When a loaded shelf is pulled from a vacuum oven, it should halt before it falls out, yet come out completely when the user lifts it level. This part does the halting, one on each side.

- The shelf slides in stainless channels. Above its rear lip runs the channel's upper leg, whose flat underside is 11.6 mm wide from its free edge.
- The lip reaches 9 mm under this leg. With the shelf level, its top is 1.7 mm below the leg; when the pulled-out shelf hangs forward, it touches the leg.
- With the shelf fully in, the lip's front face is 1.9 mm from the chamber's back wall. Travel wanted: 175 mm.
- The shelf is 285 mm deep and, fully in, touches the back wall. The channels end 279 mm from that wall.
- One part may have to take the whole pull of 50 N.
- 200 °C, vacuum, water and alcohol vapour.
- 4,000 a year.

The difference between hanging and level is 1.7 mm, and the part's thickness has to fall inside it. At 1.21 mm it blocks a lip that touches the leg, and a level lip passes with nearly 0.5 mm to spare.

So it is a small flat plate, 11 x 20 mm, welded under the leg. The 11 mm cover all 9 mm of the lip's reach and stay on the leg's flat. The 20 mm lie along the travel and give length for the weld. The rear edge sits 1.9 + 175 = 176.9 mm from the back wall.

One on each side would not halt every load. At 175 mm the channels still carry the shelf's rear 279 - 175 = 104 mm. An evenly loaded shelf has its centre about 142 mm from its rear edge, so it hangs and is caught. If shelf and load together balance within those 104 mm, as with a heavy dish at the back, the shelf stays level, slips past the stop and can fall out hot. So I weld a second, equal stop farther forward under each leg, its rear edge 1.9 + 240 = 241.9 mm from the back wall. At 240 mm the channels carry only the shelf's rear 279 - 240 = 39 mm, so a shelf that slipped past the first stop tips on its way to the second and is caught there. Raised level, it passes both. This takes 8,000 stops a year instead of 4,000.

To balance within 39 mm, even the shelf's full load of 10 kg would have to stand in a strip 64 mm deep at the very back, because the shelf's own 0.47 kg has its centre 146 mm from the rear edge. No dish of wet goods is so heavy and so narrow. Solid metal can be, and would still slip past, so I ask the designer of the door's notice for a line that such pieces go in the middle of the shelf.

I use stainless 304 like the channel: it welds to it, and neither heat nor vapour attacks it. The blank is laser-cut with 1 mm corners and tumbled, so no burr scratches the shelf. It is passivated after welding.

The part in OpenSCAD (millimetres):

```openscad
// Shelf stop, welded under the upper leg of a shelf's channel: z = 0 is the face on the leg, and y lies along the travel.
// A drawn shelf that hangs meets it with its lip; raised level, the shelf comes out.
// Two to a channel, at 175 and 240 mm of travel: the second catches a shelf that is loaded at the back.

$fn = 96;

GA18 = 1.21;
SHELF_STOP = [11, 20];

// A round-cornered rectangle, extruded from z0 to z1.
module pad(size, r, z0, z1) {
    translate([0, 0, z0])
        linear_extrude(z1 - z0)
            offset(r) offset(delta = -r)
                square(size, center = true);
}

pad(SHELF_STOP, 1, -GA18, 0);
```
